- Stiffens the 0.38 mm upper skin of a drone's left outer wing, and ties the spar to it.
- Datum: s, outward from the panel's inner end; chord 311 mm there, 198 mm at s = 1697.
- Spar on the mean line at 37% chord: 20 mm tube to s = 1102, then 16 mm to 1602. Wing thickness falls from 39 to 20 mm.
- A 29 mm joiner runs beside it to s = 192.
- Bonded to the skin themselves: ribs at s = 0, 102 and 192 (3 mm wide), spar blocks at 3 to 33 and 162 to 192, tip from 1689.
- Aileron hinge at 75% chord; its webs reach 10.5 mm ahead of it from s = 999 to 1607. A servo reaches 74 mm ahead between s = 1056 and 1088.
- Foam ribs of the lower liner meet it from below.
- Average air load 500 Pa at 3 g.
- 150 a year.

Thin skin needs depth behind it at almost no weight. Rigid closed-cell foam, 4 mm thick, gives that at 0.6 kg/m² and takes up no water. It is foamed in a two-part mould, so the curved faces need no carving.

The liner covers 5 to 80% of the chord. Slots with 0.5 mm of play or more leave the ribs, blocks, hinge webs and servo their own bond to the skin.

Over the 20 mm spar a cradle, 14 mm wide at the tube, fills the space up to the skin and passes load between them. Its flanks have 1.5° of draft for the mould. Toward the tip the wing thins; at s = 902 only about 3.5 mm is left over the tube. From there outward, and over the joiner, the liner is open, and filled epoxy makes the link instead.

The part in FreeCAD (millimetres):

```python
"""Left upper outer liner.

It is built for the right wing and mirrored at the end. x runs aft from the drone's nose, y to its right, z up from the tip of its lower fin.
The panel's inner end is at y = -848 in the result, so s = -y - 848.
"""

import math
import FreeCAD as App
import Part
from FreeCAD import Vector

SIDES = (-1, 1)  # left, right
BOND = 0.3  # play of a bonded or sliding seat in printed and cut pieces, on the diameter
GLUE = 0.12
LIP = 8  # how far a fitting reaches into the skins
FAR = 3000
ALL = (-FAR, FAR)
UP, AFT = Vector(0, 0, 1), Vector(1, 0, 0)
HALF_SPAN = 2590
WING_NOSE_X, WING_TAIL_X = (305, 655), (672, 850)
WING_CHORD = (sum(WING_TAIL_X) - sum(WING_NOSE_X)) / 2
WING_Z, INCIDENCE, WING_BAY = 313, 1.8, 250
WING_THICK, WING_CAMBER = (47, 19), (8, 4)  # aerofoil
WING_SKIN = 0.38
WING_EDGE = 2.4  # thickness of trailing edges
TIP_SPAN = 45
BOOM_Y = 808
SPAR_X, JOINER_D, JOINER_Y = 500, 29, (648, 1040)
OUTER_SHARE, OUTER_D, OUTER_Y, TIP_Y = 0.37, 20, (849.2, 1950), (1850, 2450)
BLOCK_LENGTH, BLOCK_WALL = 30, 3  # two blocks tie each joiner to its outer spar
COLLAR = 40
OUTER_PANEL_Y = (BOOM_Y + COLLAR, HALF_SPAN - TIP_SPAN)  # the tip's seam
PLY = 3
RIB_Y = (950, JOINER_Y[1])  # plywood ribs hold the joiners
SHORT_RIB_SHARE = (0.1, 0.64)
LINER = 4  # under the upper skin
LINER_SHARE, LINER_PLAY, LINER_MID_Z = (0.05, 0.8), 0.5, 311
CRADLE, CRADLE_END_Y = 0.7, 1750  # a cradle is so much of its tube's diameter wide; the upper one ends there
LINER_DRAFT = 1.5
HINGE_SHARE, AILERON_Y, AILERON_LUG_Y, AILERON_HORN_Y = 0.75, (1860, 2440), (2014, 2295), 1930
COVE = 3.5
LUG = 12
WEB_DEPTH = 7
LUG_PLAY, GROWTH = 0.4, 0.007  # a surface is located at its first lug; from there it may grow by the printer's 0.3% and by 40 K
LINK = 45
SERVO_LUGS = (-25, 10)


def along(pair, share):
    return pair[0] + (pair[1] - pair[0]) * share


def foil_half(share, thick, edge):
    """Half thickness of a NACA four-digit section with a blunt trailing edge."""
    return 5 * thick * (0.2969 * share ** 0.5 - 0.126 * share - 0.3516 * share ** 2 + 0.2843 * share ** 3 - 0.1036 * share ** 4) + edge / 2 * share


def foil_rise(share, camber):
    return camber * (1 - ((share - 0.4) / (0.4 if share < 0.4 else 0.6)) ** 2)


def spline(points, first, last):
    """A cubic spline with a knot at each point, one unit apart, and the given derivatives at its ends."""
    n = len(points) - 1
    factors, ways = [0.0], [first]
    for i in range(1, n):
        factors.append(1 / (4 - factors[-1]))
        ways.append(((points[i + 1] - points[i - 1]) * 3 - ways[-1]) * factors[-1])
    ways.append(last)
    for i in range(n - 1, 0, -1):
        ways[i] = ways[i] - ways[i + 1] * factors[i]
    poles = [points[0], points[0] + first * (1 / 3)]
    poles += [points[i] * 2 - points[i + 1] + (ways[i] * 2 + ways[i + 1]) * (1 / 3) for i in range(1, n)]
    poles += [points[n] - last * (1 / 3), points[n]]
    curve = Part.BSplineCurve()
    curve.buildFromPolesMultsKnots(poles, [4] + [1] * (n - 1) + [4], [float(i) for i in range(n + 1)], False, 3)
    return curve.toShape()


def foil_through(points):
    """An aerofoil's outline through points from the lower trailing edge round the nose to the upper one."""
    spans = len(points) // 2
    round_nose = (points[spans + 1] - points[spans - 1]) * 0.5
    return Part.Wire([spline(points[:spans + 1], points[1] - points[0], round_nose),
                      spline(points[spans:], round_nose, points[-1] - points[-2]),
                      Part.LineSegment(points[-1], points[0]).toShape()])


def foil_shares(first, last, spans=12):
    """Places along the chord, closer at the nose, each with its side: -1 below, 0 the nose, 1 above."""
    return [(along((first, last), 1 - math.cos(k / spans * math.pi / 2)), (k > 0) - (k < 0)) for k in range(-spans, spans + 1)]


def wing_ends(y):
    share = y / HALF_SPAN
    nose, tail = along(WING_NOSE_X, share), along(WING_TAIL_X, share)
    return Vector(nose, y, WING_Z), Vector(tail, y, WING_Z - (tail - nose) * math.tan(math.radians(INCIDENCE))), along(WING_THICK, share), along(WING_CAMBER, share)


def wing_point(y, share, side=0):
    """A point of the wing's mean surface, or of its upper (1) or lower (-1) one."""
    nose, tail, thick, camber = wing_ends(y)
    return nose + (tail - nose) * share + UP * (foil_rise(share, camber) + side * foil_half(share, thick, WING_EDGE))


def bays(y0, y1):
    """Stations along the span, about a chord apart."""
    count = math.ceil((y1 - y0) / WING_BAY)
    return [along((y0, y1), k / count) for k in range(count + 1)]


def under_skin(y, share, side, depth):
    """A point so far under the wing's surface, square to it."""
    way = (wing_point(y, share + 0.0001, side) - wing_point(y, share, side)).normalize()
    return wing_point(y, share, side) + (Vector(way.z, 0, -way.x) * side if side else AFT) * depth


def wing_inside(y0, y1, depth):
    return Part.makeLoft([foil_through([under_skin(y, share, side, depth) for share, side in foil_shares(0, 1 - depth / WING_CHORD)]) for y in bays(y0, y1)], True, True)


def block(x, y, z):
    """A box between three pairs of limits."""
    return Part.makeBox(*(abs(b - a) for a, b in (x, y, z)), Vector(min(x), min(y), min(z)))


def rod(a, b, d):
    return Part.makeCylinder(d / 2, (b - a).Length, a, b - a)


def about(middle, half):
    return middle - half, middle + half


HINGE_AT = wing_point(AILERON_HORN_Y, HINGE_SHARE)
HINGE_WAY = (wing_point(AILERON_Y[1], HINGE_SHARE) - wing_point(AILERON_Y[0], HINGE_SHARE)).normalize()
CHORD_WAY = wing_ends(0)[1] - wing_ends(0)[0]
HINGE_AFT = (CHORD_WAY - HINGE_WAY * HINGE_WAY.dot(CHORD_WAY)).normalize()

OUTER_TUBE = (*(wing_point(y, OUTER_SHARE) for y in OUTER_Y), OUTER_D)

BLOCK_Y = (OUTER_PANEL_Y[0] + PLY, JOINER_Y[1] - BLOCK_LENGTH)
LINER_Y = (OUTER_PANEL_Y[0] + PLY + LINER_PLAY, OUTER_PANEL_Y[1] - LIP - LINER_PLAY)
LINER_Z = about(LINER_MID_Z, 50)


def prism(corners, way):
    return Part.Face(Part.makePolygon([*corners, corners[0]])).extrude(way)


def upright(corners):
    """An outline in plan, drawn out through the wing."""
    return prism([Vector(p.x, p.y, LINER_Z[0]) for p in corners], UP * (LINER_Z[1] - LINER_Z[0]))


def along_hinge(y):
    return (y - AILERON_HORN_Y) / HINGE_WAY.y


def slack(z, stations):
    """End play of a surface at that place along its hinge."""
    return round(LUG_PLAY + GROWTH * abs(z - stations[0]), 1)


AILERON_Z = tuple(along_hinge(y) for y in AILERON_Y)
AILERON_LUGS = [along_hinge(y + 4) for y in AILERON_LUG_Y]
AILERON_BAY = tuple(z + e * slack(z, AILERON_LUGS) for z, e in zip(AILERON_Z, SIDES))
AILERON_WIRE = (AILERON_BAY[0] - LUG, AILERON_BAY[1] + LUG)


def liner_plan():
    """A liner seen from above, less the room of the fittings that are bonded to the skins themselves."""
    (y0, y1), play = LINER_Y, LINER_PLAY
    web, first, last = -COVE - WEB_DEPTH - 2 * play, AILERON_WIRE[0] - play, AILERON_WIRE[1] + play
    servo = (-LINK + SERVO_LUGS[0] - 6, along_hinge(AILERON_Y[0]) + 10, 8)
    rooms = [*(block((SPAR_X - JOINER_D / 2 - BLOCK_WALL - 1, wing_point(y + BLOCK_LENGTH, OUTER_SHARE).x + OUTER_D / 2 + BLOCK_WALL + 1), (y - play, y + BLOCK_LENGTH + play), ALL) for y in BLOCK_Y),
             *(block([wing_point(y, share).x + 2 * e * play for share, e in zip(SHORT_RIB_SHARE, SIDES)], (y - play, y + PLY + play), ALL) for y in RIB_Y),
             upright([HINGE_AT + HINGE_AFT * x + HINGE_WAY * z for x, z in ((web, first), (80, first), (80, last), (web, last), (web, servo[2]), (servo[0], servo[2]), (servo[0], servo[1]), (web, servo[1]))])]
    # where the tubes leave no room for foam, filled epoxy joins them to the upper skin
    rooms += [block(about(SPAR_X, CRADLE * JOINER_D / 2 + 1), JOINER_Y, ALL),
              upright([wing_point(y, OUTER_SHARE) + AFT * (e * (CRADLE * OUTER_D / 2 + 1)) for y, e in ((CRADLE_END_Y, -1), (CRADLE_END_Y, 1), (TIP_Y[1] + 5, 1), (TIP_Y[1] + 5, -1))])]
    plan = upright([wing_point(y, share) for y, share in ((y0, LINER_SHARE[0]), (y0, LINER_SHARE[1]), (y1, LINER_SHARE[1]), (y1, LINER_SHARE[0]))])
    for room in rooms:
        plan = plan.cut(room)
    return plan.removeSplitter()


def along_tube(a, b, corners):
    """An outline of (aft, up) about a tube's axis, drawn out from its end a to its end b."""
    aft = (b - a).cross(UP).normalize()
    up = aft.cross(b - a).normalize()
    return prism([a + aft * x + up * z for x, z in corners], b - a)


def make_upper_outer_liner():
    """Its cradle ties the outer spar to the skin."""
    bed = wing_inside(OUTER_PANEL_Y[0] - 5, OUTER_PANEL_Y[1] + 5, WING_SKIN + GLUE)
    a, b, d = OUTER_TUBE
    half, lean = CRADLE * d / 2, 30 * math.tan(math.radians(LINER_DRAFT))
    cradle = along_tube(a, b, [(-half, 0), (half, 0), (half + lean, 30), (-half - lean, 30)])
    room = bed.translated(UP * -LINER).cut(cradle)
    return bed.common(liner_plan()).cut(room).cut(rod(a, b, d + BOND))


result = make_upper_outer_liner().mirror(Vector(0, 0, 0), Vector(0, 1, 0))
Part.show(result)
```
